The keypad of an outdoor garden machine needs a cover that keeps rain off the keys and lets wet or gloved fingers find them. It is glued into a recess 1.2 mm deep and 135.3 x 90.3 mm, with 8 mm corners. From the centre of a 40 mm stop button that passes through it, the recess runs 43 mm forward, 92 mm back and 45 mm to each side.

Four switches lie 27 and 65 mm back, 27 mm to each side, under 18 mm openings; their tops are 0.8 mm below the recess floor. Three lamps shine through 3.4 mm holes, two at 34 mm back and 9 mm to each side, one at 57 mm back on the centre line. Two bare electrodes stand on a full-height tongue, 15 mm long and 21 to 26 mm wide, entering the recess mid-front. We need 4,000 a year.

One soft skin has to seal, flex and pass light, so I mould the whole mat in translucent TPE. Hard caps would need four gaps, each a way in for water. At 1.2 mm thick the mat lies flush in its recess and still gives over the 18 mm openings.

Each key is that skin with a 22 mm ring raised 0.5 mm, which a finger finds without looking. A pip 3 mm wide and 0.4 mm high underneath halves the 0.8 mm gap to the switch and presses it in the middle. Over each lamp a low bump, 4.4 mm across, marks the spot.

The stop button gets a 40.8 mm hole, 0.4 mm clear all round, so the mat cannot hold it down. At the front edge a notch 15 mm deep and at least 21 mm wide clears the tongue, so both electrodes stay bare. The outline is 0.15 mm smaller than the recess on every side, so the mat drops in without buckling.

The part in OpenSCAD (millimetres):

```openscad
// Keypad fascia. A soft mat; each key is a skin over an opening in the recess floor, with a pip that presses its switch.
//
// The front points to -x, the stop button's centre is at x = -234, y = 0, and the recess floor is z = 0.

$fn = 96;
eps = 0.01;

FASCIA_T = 1.2;
FASCIA_PLAN = [[-262, 10.5, 3], [-277, 13, 1.5], [-277, 45, 8], [-142, 45, 8]];
KEYS = [[-207, 27], [-169, 27]];
KEY_D = 22;
LAMPS = [[-200, 9], [-200, -9], [-177, 0]];
STOP_X = -234;
STOP_D = 40;

// The points and their mirror images on the other side.
function both(points) = concat(points, [
    for (i = [len(points) - 1 : -1 : 0])
        let (p = points[i])
        if (p.y != 0) [for (j = [0 : len(p) - 1]) j == 1 ? -p[j] : p[j]]
]);

function xy(p) = [p.x, p.y];

// The arc, as points, that rounds corner b (x, y, radius) between a and c.
function corner_arc(a, b, c) =
    let (
        u = (xy(b) - xy(a)) / norm(xy(b) - xy(a)),
        v = (xy(c) - xy(b)) / norm(xy(c) - xy(b)),
        radius = b[2],
        turn = atan2(cross(u, v), u * v),
        side = sign(turn),
        leg = radius * tan(abs(turn) / 2),
        centre = xy(b) - u * leg + side * radius * [-u.y, u.x],
        heading = atan2(u.y, u.x),
        steps = max(2, ceil(abs(turn) / 360 * $fn))
    )
    [for (i = [0 : steps])
        let (t = heading + turn * i / steps)
        centre + side * radius * [sin(t), -cos(t)]];

// An outline through corners (x, y, radius).
module rounded(corners) {
    n = len(corners);
    polygon([
        for (k = [0 : n - 1])
            each corner_arc(corners[(k + n - 1) % n], corners[k], corners[(k + 1) % n])
    ]);
}

// A round boss or core pin, d across at z0, that narrows toward z1; its root is sunk by eps.
module peg(d, z0, z1, draft = 0) {
    root = z0 - sign(z1 - z0) * eps;
    tip_r = d / 2 - abs(z1 - z0) * tan(draft);
    rotate_extrude()
        polygon([[0, root], [d / 2, root], [d / 2, z0], [tip_r, z1], [0, z1]]);
}

// The raised ring around a key.
module rim() {
    rotate_extrude()
        polygon([
            [KEY_D / 2 - 1.6, FASCIA_T - eps],
            [KEY_D / 2, FASCIA_T - eps],
            [KEY_D / 2, FASCIA_T],
            [KEY_D / 2 - 0.4, FASCIA_T + 0.5],
            [KEY_D / 2 - 1.2, FASCIA_T + 0.5],
            [KEY_D / 2 - 1.6, FASCIA_T]
        ]);
}

module fascia() {
    difference() {
        linear_extrude(FASCIA_T)
            rounded(both(FASCIA_PLAN));
        translate([STOP_X, 0, -eps])
            cylinder(d = STOP_D + 0.8, h = FASCIA_T + 2 * eps, $fn = 192);
    }
    for (p = both(KEYS))
        translate(p) {
            rim();
            peg(3, 0, -0.4, 10);
        }
    for (p = LAMPS)
        translate(p)
            peg(4.4, FASCIA_T, FASCIA_T + 0.4, 40);
}

fascia();
```
